An underwater vehicle drops a safety weight by pulling a cross pin out of the weight's hanger. Design the block that guides this pin. It stands on a flat deck plate; take the deck's top and the hanger's axis as datum.

The hanger comes up through a 25 mm hole in the deck. Its tongue is 14 mm thick along y and 24 mm wide, with rounded ends, and rises 47 mm above the deck. Below the tongue the hanger is 24 mm round, and these shoulders must stop against your block so that the eye meets the pin. The pin is 11.8 mm in diameter, runs along y 26 mm above the deck, and reaches from y = −26, where its tip has a 2 mm chamfer, to 44. It withdraws 42 mm toward +y, where the actuator begins at y = 90.

The pin carries 1.2 kN downward during hoisting. The block stays in sea water for months and must never seize. We need three a year.

Seizing is the real risk, so the block is acetal, which neither corrodes nor binds to a metal pin. At three a year it is milled from solid, 56 × 80 × 48 mm, and the 12 mm bore is reamed in a jig, leaving 0.2 mm of play.

A slot of 30 × 15 mm goes right through for the tongue. It is only 1 mm wider than the tongue is thick, so it turns the eye to face the pin, and the 24 mm shoulders catch on the underside. Its 6.5 mm corners let a stout cutter reach through 48 mm and still clear the tongue.

On its shorter side the pin bears over 16.5 mm: 600 N / (11.8 × 16.5) = 3.1 MPa, which is low for acetal. The load presses the block onto the deck, so two M8 screws on a diagonal are enough to hold it. When withdrawn, the pin still sits 24 mm deep in the block.

CAD program (FreeCAD, mm):

```python
"""Release block. The deck's top lies at z = 359.05 here, and the hanger's axis at x = y = 0."""

import FreeCAD as App
import Part
from FreeCAD import Vector

PLATE = 19.05
RELEASE_DECK_Z = 340
TONGUE_SLOT = (30, 15, 6.5)
BLOCK_L = 80
BLOCK_W = 56
BLOCK_H = 48
PIN_D = 12
PIN_RISE = 26
CLEARANCE = {4: 4.5, 5: 5.5, 6: 6.6, 8: 9, 10: 11, 12: 13.5}
X, Y, Z = Vector(1, 0, 0), Vector(0, 1, 0), Vector(0, 0, 1)
SIDES = (-1, 1)

RELEASE_TOP = RELEASE_DECK_Z + PLATE
PIN_Z = RELEASE_TOP + PIN_RISE
BLOCK_SCREWS = [
    Part.makeCylinder(CLEARANCE[8] / 2, BLOCK_H + 4, Vector(side * (BLOCK_W / 2 - 10), side * (BLOCK_L / 2 - 11), RELEASE_TOP - 2), Z)
    for side in SIDES
]
BLOCK_BORE = Part.makeCylinder(PIN_D / 2, BLOCK_L + 4, Vector(0, BLOCK_L / 2 + 2, PIN_Z), -Y)

slot_l, slot_w, slot_r = TONGUE_SLOT
slot = Part.makeBox(slot_l, slot_w, BLOCK_H + 4, Vector(-slot_l / 2, -slot_w / 2, RELEASE_TOP - 2))
slot = slot.makeFillet(slot_r, [e for e in slot.Edges if e.BoundBox.ZLength > BLOCK_H])

block = Part.makeBox(BLOCK_W, BLOCK_L, BLOCK_H, Vector(-BLOCK_W / 2, -BLOCK_L / 2, RELEASE_TOP))
block = block.cut(slot)
for hole in BLOCK_SCREWS + [BLOCK_BORE]:
    block = block.cut(hole)

result = block.removeSplitter()
Part.show(result)
```
